- A router's gantry stands on two hollow steel uprights. This part closes the sloping front of one.
- Datum: v rearward from the upright's toe, h up from the underside of its sole plate.
- Two side walls, 174 mm apart inside. Their front edges slope from (v 0, h 25) to (v 160, h 244), and the closed front should be flush with them.
- Toe plate: upright, v = 0 to 6, top at h = 25.
- Head plate: underside at h = 244, from v = 160 to the rear.
- Load: up to 750 N sideways at the head, which tries to lean the side walls over.
- The upright is welded and later stress relieved. Cables run inside, dust flies outside.
- Two per machine, 400 a year.

A flat plate in the slope ties the two side walls into a box. Across 174 x 6 mm the 750 N makes a shear of only 0.7 MPa, so 6 mm S235 is chosen for easy welding and not for strength.

The slope is 271 mm long, from √(160² + 219²). I let the plate start 5 mm up from the lower corner and run to the top, which makes a plain rectangle of 174 x 266 mm. The gap matters: a square-cut plate that began right at the corner would push its inner edge 3.5 mm down into the toe plate. With 5 mm left out, that edge comes to rest just behind the toe plate's top, and the open corner takes the weld.

So neither end needs a bevel, and the part is laser-cut and ready to weld.

CAD program (FreeCAD, mm):

```python
"""Slant web. x runs across from the middle between the side walls, y up the slope
from its lower corner (v 0, h 25), and z outward; the outer face is z = 0."""

import FreeCAD as App
import Part
from FreeCAD import Vector
from math import hypot


def pair(half, middle=0):
    return (middle - half, middle + half)


GANTRY_Y = 2500
UP_Y = GANTRY_Y - 160
UP_W = 190
UP_H = 244
TOE_H = 25
SLANT_V = GANTRY_Y - UP_Y
WALL_T = 8
WEB_T = 6
WELD_GAP = 5


def block(xs, ys, zs):
    return Part.makeBox(xs[1] - xs[0], ys[1] - ys[0], zs[1] - zs[0], Vector(xs[0], ys[0], zs[0]))


result = block(pair(UP_W / 2 - WALL_T), (WELD_GAP, int(hypot(SLANT_V, UP_H - TOE_H))), (-WEB_T, 0))
Part.show(result)
```
